A carriage runs along a bed made of two hollow beams. At each beam end something must hold an end buffer in the carriage's path and close the open beam.

- Datum: the middle of the beam's underside, at its end face. The beam is 150 mm wide and 260 mm high, with 12 mm walls and 18 mm outer corners.
- The buffer's centre is 380 mm up, on the beam's middle line. It is 72 mm in diameter and has an M12 stud 18 mm long.
- The buffer points inward, along the beam.
- Worst push: 2,350 kg arriving at 0.6 m/s on two buffers, about 14 kN on each.
- Chips and coolant must stay out of the beam.
- Four per machine, 80 a year.

One plate does both jobs: its foot is the beam's end cap and its neck carries the buffer. The foot is 142 mm wide and starts 4 mm above the beam's underside, which leaves a 4 mm ledge for the weld at the sides and bottom. Above the beam it narrows to an 80 mm neck, just wider than the buffer.

The neck begins 80 mm below the buffer's centre. At 40 mm thickness it sees 14,000 × 80 / (80 × 40² / 6) = 53 MPa. Half the thickness would see 210, with little left for a harder knock, so I stay at 40 mm in S355.

The thickness also suits the stud. Its thread is 22 mm deep and the tapping drill goes to 27, so the hole stays blind.

The outline is flame-cut from plate. The thread is made after welding, so that the buffer sits true to the bed.

The model, in build123d:

```python
"""Buffer post."""

import functools
from typing import NamedTuple
from build123d import *

class Cut(NamedTuple):
    """A machined feature, cut from one side between two levels of that axis. Its spots are the two other coordinates.
    face: a flat of d = (length, width); pocket: the same with walls and round corners; room: a round pocket; seat: a round fit with a lead-in; spot: a flat-bottomed counterbore; drill, ream, tap."""
    kind: str
    side: str
    top: float
    floor: float
    d: float | tuple
    spots: list = [(0, 0)]
    cored: float = 0  # the hole that is already there
    fine: float = 0  # the pitch of a fine thread
    pointed: bool = False  # a blind hole that ends in its drill's point

    @property
    def pitch(self):
        return self.fine or PITCH[self.d]

    @property
    def tap_drill(self):
        return round(self.d - self.pitch, 1)


SIDES = {"+X": (1, 0, 0), "-X": (-1, 0, 0), "+Y": (0, 1, 0), "-Y": (0, -1, 0), "+Z": (0, 0, 1), "-Z": (0, 0, -1)}
PITCH = {3: 0.5, 4: 0.7, 5: 0.8, 6: 1, 8: 1.25, 10: 1.5, 12: 1.75, 16: 2, 20: 2.5, 24: 3}
LEAD_IN, DRILL_POINT = 0.8, 0.3
POCKET_CORNER = 12
BED_TOP = 360
BEAM_WIDTH = 150
BEAM_HEIGHT = 260
BEAM_CORNER = 18
POST_THICKNESS = 40
POST_WIDTH = 80
POST_FOOT = BEAM_WIDTH - 8
BUFFER_Z = 480
BUFFER_STUD = 18
DOWN = (Align.CENTER, Align.CENTER, Align.MAX)


def point(side, level, at=(0, 0)):
    u, v = at
    return Vector({"X": (level, u, v), "Y": (u, level, v), "Z": (u, v, level)}[side[1]])


def facing(side, level=0, at=(0, 0)):
    """A place on a face whose z points out to that side."""
    return Plane(point(side, level, at), x_dir=(0, 1, 0) if side[1] == "X" else (1, 0, 0), z_dir=SIDES[side]).location


def outline(points, plane=Plane.XY):
    """A closed sketch through points; a third number rounds that corner or, if negative, chamfers it."""
    with BuildSketch(plane) as sketch:
        corners = [p[:2] for p in points]
        turning = sum(a[0] * b[1] - a[1] * b[0] for a, b in zip(corners, corners[1:] + corners[:1]))
        Polygon(*(corners if turning > 0 else corners[::-1]), align=None)
        for u, v, size in (p for p in points if len(p) > 2):
            corner = sketch.vertices().sort_by_distance((u, v))[0]
            if size > 0:
                fillet(corner, size)
            else:
                chamfer(corner, -size)
    return sketch.sketch


def oblong(length, width, corner, at=(0, 0)):
    return [(at[0] + u * length / 2, at[1] + v * width / 2, *[corner] * bool(corner)) for u, v in ((-1, -1), (1, -1), (1, 1), (-1, 1))]


def profile(points, at=Location()):
    """Half the section of a round piece, as (radius, height)."""
    return outline(points, Plane(at * Plane.XZ.location))


def turned(points, at=Location(), mode=Mode.ADD):
    """Adds a round body about the z of a place."""
    revolve(profile(points, at), Axis(Plane(at).origin, Plane(at).z_dir), mode=mode)


def rod(d, z0, z1, mode=Mode.ADD):
    """Adds a cylinder between two heights, at the current places."""
    add(Solid.make_cylinder(d / 2, abs(z1 - z0), Plane.XY.offset(min(z0, z1))), mode=mode)


def bore(d, z0, z1, spots=((0, 0),)):
    with Locations(*spots):
        rod(d, z0, z1, Mode.SUBTRACT)


def machine(cuts):
    """Takes the machined features off the piece that is being built."""
    for cut in cuts:
        depth = abs(cut.top - cut.floor)
        with BuildPart(mode=Mode.PRIVATE) as tool:
            if cut.kind == "face":
                Box(*cut.d, depth, align=DOWN)
            elif cut.kind == "pocket":
                extrude(outline(oblong(*cut.d, POCKET_CORNER)), -depth)
            elif cut.kind == "seat":
                r = cut.d / 2
                turned([(0, 1), (r + LEAD_IN + 1, 1), (r, -LEAD_IN), (r, -depth), (0, -depth)])
            elif cut.kind == "spigot":
                r = cut.cored / 2
                turned([(r - LEAD_IN - 1, 1), (cut.d / 2, 1), (cut.d / 2, -depth), (r, -depth), (r, -LEAD_IN)])
            elif cut.pointed:
                turned([(0, 0), (cut.d / 2, 0), (cut.d / 2, -depth), (0, -depth - DRILL_POINT * cut.d)])
            else:
                rod(cut.d, -depth, 0)
            if cut.kind == "tap":
                rod(cut.tap_drill, -depth - 3 * cut.pitch, 0)
        with Locations(*[facing(cut.side, cut.top, at) for at in cut.spots]):
            add(tool.part, mode=Mode.SUBTRACT)


def plate(points, thickness, holes=(), windows=(), cuts=()):
    """A flat piece on z = 0: its outline, round holes as (d, places), windows as outlines, and what is drilled afterwards."""
    with BuildPart() as piece:
        extrude(outline(points), thickness)
        for d, spots in holes:
            bore(d, 0, thickness, spots)
        for window in windows:
            extrude(outline(window), thickness, mode=Mode.SUBTRACT)
        machine(cuts)
    return piece.part


BUFFER_AT = (0, BUFFER_Z)
POST_CUTS = [Cut("tap", "-Z", 0, BUFFER_STUD + 4, 12, [BUFFER_AT])]


@functools.cache
def make_buffer_post():
    """It stands upright along y, with the beam's underside at y = 100. Its face at z = 0 lies on the beam's end and carries the buffer, which points to -z."""
    foot, neck, bottom, top = POST_FOOT / 2, POST_WIDTH / 2, BED_TOP - BEAM_HEIGHT + 4, BUFFER_Z + POST_WIDTH / 2
    half = [(foot, bottom, BEAM_CORNER - 4), (foot, BED_TOP, 10), (neck, BED_TOP + 40, 20), (neck, top, neck - 2)]
    return plate(half + [(-x, *rest) for x, *rest in half[::-1]], POST_THICKNESS, cuts=POST_CUTS)


result = make_buffer_post()
```
